A blimp's thruster tilts on this piece, which runs in two small bearings and is turned by a servo; the group builds four a year. Put the datum at the inboard bearing's inboard face: the bearings have 4 mm bores and end at 19.2 mm, the thruster's hub begins at 19.5 mm with a 4.25 mm bore down to 31.6 mm and a 1.5 mm cross pin at 26.6 mm, and on the servo's side a 1.5 mm hardened pin crosses a 4.4 mm bore at −6.4 mm, in line with the hub's pin. The servo's pin turns it with up to 0.25 N·m but must leave it free to shift 1 mm along the axis, a knock on the thruster's guard may push across the axis with 10 N at 121.6 mm, a wall may push the guard inboard with 10 N along a line 40.5 mm off the axis, and the shaft must not slide out of the bearings, with 2.4 mm free beside the inboard one.

The bearings' bore fixes the diameter at about 4 mm, so strength has to come from the steel. The knock bends the shaft by 1,039 N·mm at the outer bearing, which is 168 MPa; the wall bends it by only 405 N·mm. At the hub's cross hole the knock makes a nominal 430 MPa, if the hub relieves nothing. Stainless 420, hardened, yields above 1,000 MPa and resists wear from the driving pin.

It is turned from bar to 40 mm length, slotted and cross-drilled, then hardened and ground to 3.98 mm. That slips through both bearings by hand, so no pressing force reaches them.

The inboard end is a fork, 1.6 mm wide and 4 mm deep, with a lead-in. It gives the pin 0.1 mm of play and 1.2 mm of float either way.

A groove of 3.2 mm diameter, 7.5 mm from that end, takes a snap clip in the free space. Clip and hub hold the shaft with 0.3 mm of play at each bearing. The other end is bonded in the hub and pinned through a 1.5 mm hole.

The model, in build123d:

```python
"""Stub shaft. Forked at its inboard end; the clip and the thruster's hub locate it on the two bearings.

z = 0 is the shaft's inboard end, 8.4 mm inboard of the brief's datum, and z runs outboard.
SHAFT_FROM, SHAFT_PINS, HOUSING_FROM and CLIP_AT count from the servo's ears, 28.4 mm inboard of that datum.
"""

from build123d import *

SHAFT_PIN_D = 1.5
SHAFT_D, SHAFT_FROM, SHAFT_L, SHAFT_PINS, SHAFT_CHAMFER = 4, 20, 40, (22, 55), 0.3
SHAFT_PLAY = 0.02  # ground off the shaft, which slips through both bearings by hand
FORK_W, FORK_DEPTH = 1.6, 4
CLIP_T = 0.6
GROOVE_D = 3.2
GROOVE_W = 0.65
BEARING_FLANGE_T = 0.6
HOUSING_FROM = 29
END_PLAY = 0.3
CLIP_AT = HOUSING_FROM - BEARING_FLANGE_T - END_PLAY - CLIP_T
GROOVE_AT = CLIP_AT - SHAFT_FROM
UP = (Align.CENTER, Align.CENTER, Align.MIN)

with BuildPart() as shaft:
    Cylinder((SHAFT_D - SHAFT_PLAY) / 2, SHAFT_L, align=UP)
    chamfer(shaft.edges().filter_by(GeomType.CIRCLE), SHAFT_CHAMFER)
    with BuildSketch(Plane.XY.offset(GROOVE_AT)):
        Circle(SHAFT_D)
        Circle(GROOVE_D / 2, mode=Mode.SUBTRACT)
    extrude(amount=GROOVE_W, mode=Mode.SUBTRACT)
    with BuildSketch(Plane.XZ):  # fork, with its lead-in
        Rectangle(FORK_W, 2 * FORK_DEPTH)
        RegularPolygon(FORK_W / 2 + SHAFT_CHAMFER, 4)
    extrude(amount=SHAFT_D, both=True, mode=Mode.SUBTRACT)
    with Locations((0, 0, SHAFT_PINS[1] - SHAFT_FROM)):
        Cylinder(SHAFT_PIN_D / 2, 2 * SHAFT_D, rotation=(90, 0, 0), mode=Mode.SUBTRACT)

result = shaft.part
```
